Granules leave a drone's hopper through this part, which joins the hopper's outlet to the metering gate below. Heights count from the joint with the gate's housing, angles from the right, anticlockwise. The outlet, 84 mm outside, stands at 3 mm; an 83 × 3 O-ring seals it at 19 mm, and three M4 screws enter it at 14 mm, at 0, 120 and 240°.

The gate's top runs 0.5 mm below the joint. Its window spans radii 17 to 34 and 50°, centred at 270° when open and at 330° when shut. A 2 mm rubber wiper, radii 15 to 36, from 293 to 318°, is bonded in to meet the closing window. A 10 mm stirrer hub turns on the axis, with a V-ring running on the floor. The housing is 92 mm round, with a 58 mm wide box reaching 105 mm to the left; its screws stand at (-47, ±25.3), (-101.3, ±25.3), and at radius 51, 60 and 300°. The 0.8 kg spreader hangs from this part. Wet and dusty; 150 a year.

Socket, floor and housing lid come together in one ASA print, which avoids two joints that granules and rain could enter. It prints on its flat face, and only the wiper's recess needs supports.

The socket is 92 mm outside and 25 high, with 0.3 mm of play round the outlet. The O-ring's groove squeezes the ring by 18%, and its upper flank slopes at 45° so that it prints unsupported. Three bosses hold threaded inserts, because the M4 screws are undone again and would wear out printed threads. At 3 g the spreader pulls with only 24 N.

The 3 mm floor has a port 46° wide, narrower than the gate's window, so the port's edges set the full flow. The opening runs on for another 10° over the wiper. There the rubber lip has free room above it and bends up when a granule is caught. A 10.6 mm hole passes the stirrer's hub, and the flat floor round it is the V-ring's running face.

CAD program (CadQuery, mm):

```python
"""Collar. Takes the hopper's neck; its floor has the metering port and is the lid of the gate housing."""

import math
import cadquery as cq

PILOT_CLEAR = 3.4
NECK_D = 84
NECK_LEAD_IN = 1
BOSS_D = 7.4
COLLAR_Z = 186
COLLAR_FLOOR = 3
COLLAR_TOP = 211
COLLAR_D = 92
COLLAR_PLAY = 0.3
NECK_SEAL = 3
NECK_SEAL_Z = 205
NECK_SQUEEZE = 0.18
COLLAR_BOSS = 52
COLLAR_SCREW_Z = 200
COLLAR_SCREW_ANGLES = (0, 120, 240)
INSERT_D = 5
LUG_R, LUG_ANGLES = 51, (60, 300)
PORT_IN = 17
PORT_OUT = 34
PORT_ANGLE = 46
WIPER_T, WIPER_ANGLE, WIPER_LIP = 2, 25, 10  # the gate shuts against a rubber lip, which gives way to a granule
BOX_IN = 39
BOX_OUT = 105
BOX_W = 58
STIR_HOLE = 10.6


def polar(radius, angle):
    """The point at that radius along a ray."""
    return (radius * math.cos(math.radians(angle)), radius * math.sin(math.radians(angle)))


BOX_HOLES = [(x, side * (BOX_W / 2 - BOSS_D / 2)) for x in (-BOX_IN - 8, -BOX_OUT + BOSS_D / 2) for side in (1, -1)]
LUG_HOLES = [polar(LUG_R, a) for a in LUG_ANGLES]


def sector(inner, outer, middle, angle, corner=2):
    start, end = middle - angle / 2, middle + angle / 2
    outline = (
        cq.Workplane("XY")
        .moveTo(*polar(outer, start))
        .threePointArc(polar(outer, middle), polar(outer, end))
        .lineTo(*polar(inner, end))
        .threePointArc(polar(inner, middle), polar(inner, start))
        .close()
        .val()
    )
    return cq.Workplane(obj=outline.fillet2D(corner, outline.Vertices())).toPending()


def wiper_sketch(play):
    middle = 270 + (PORT_ANGLE + WIPER_ANGLE) / 2
    return sector(PORT_IN - 2, PORT_OUT + 2, middle, WIPER_ANGLE, 1).offset2D(play)


def head(thickness):
    """The plan of the metering head: the round throat, and the servo's room beside it."""
    room = (
        cq.Workplane("XY")
        .rect(BOX_OUT, BOX_W)
        .extrude(thickness)
        .edges("|Z")
        .fillet(BOSS_D / 2)
        .translate((-BOX_OUT / 2, 0, 0))
    )
    plate = cq.Workplane("XY").circle(COLLAR_D / 2).extrude(thickness).union(room)
    for angle in LUG_ANGLES:
        lug = cq.Workplane("XY").center(*polar(LUG_R - 5, angle)).slot2D(10 + BOSS_D, BOSS_D, angle).extrude(thickness)
        plate = plate.union(lug)
    return plate


height, seal = COLLAR_TOP - COLLAR_Z, NECK_SEAL_Z - COLLAR_Z
groove, low, high = NECK_D / 2 + (1 - NECK_SQUEEZE) * NECK_SEAL, seal - 0.6 * NECK_SEAL, seal + 0.45 * NECK_SEAL

bosses = (
    cq.Workplane("XY")
    .polarArray(COLLAR_BOSS - 5, 0, 360, len(COLLAR_SCREW_ANGLES))
    .rect(10, 12)
    .extrude(height)
    .edges("|Z")
    .fillet(2)
)
neck = cq.Workplane("XY", origin=(0, 0, COLLAR_FLOOR)).circle(NECK_D / 2 + COLLAR_PLAY).extrude(height - COLLAR_FLOOR)
seal_groove = (
    cq.Workplane("XZ")
    .polyline([(NECK_D / 2, low), (groove, low), (groove, high), (NECK_D / 2, high + groove - NECK_D / 2)])
    .close()
    .revolve(360, (0, 0, 0), (0, 1, 0))
)

collar = (
    head(COLLAR_FLOOR)
    .union(cq.Workplane("XY").circle(COLLAR_D / 2).extrude(height))
    .union(bosses)
    .cut(neck)
    .faces(">Z")
    .edges(cq.selectors.RadiusNthSelector(1))
    .chamfer(NECK_LEAD_IN)
    .cut(seal_groove)
    .cut(sector(PORT_IN, PORT_OUT, 270 + WIPER_LIP / 2, PORT_ANGLE + WIPER_LIP).extrude(COLLAR_FLOOR))
    .cut(wiper_sketch(0.15).extrude(WIPER_T))
    .cut(cq.Workplane("XY").circle(STIR_HOLE / 2).extrude(height))
    .cut(cq.Workplane("XY").pushPoints(BOX_HOLES + LUG_HOLES).circle(PILOT_CLEAR / 2).extrude(height))
)
for angle in COLLAR_SCREW_ANGLES:
    face = cq.Plane(origin=(*polar(COLLAR_BOSS, angle), COLLAR_SCREW_Z - COLLAR_Z), normal=(*polar(1, angle), 0))
    collar = collar.cut(cq.Workplane(face).circle(INSERT_D / 2).extrude(-12))

result = collar
```
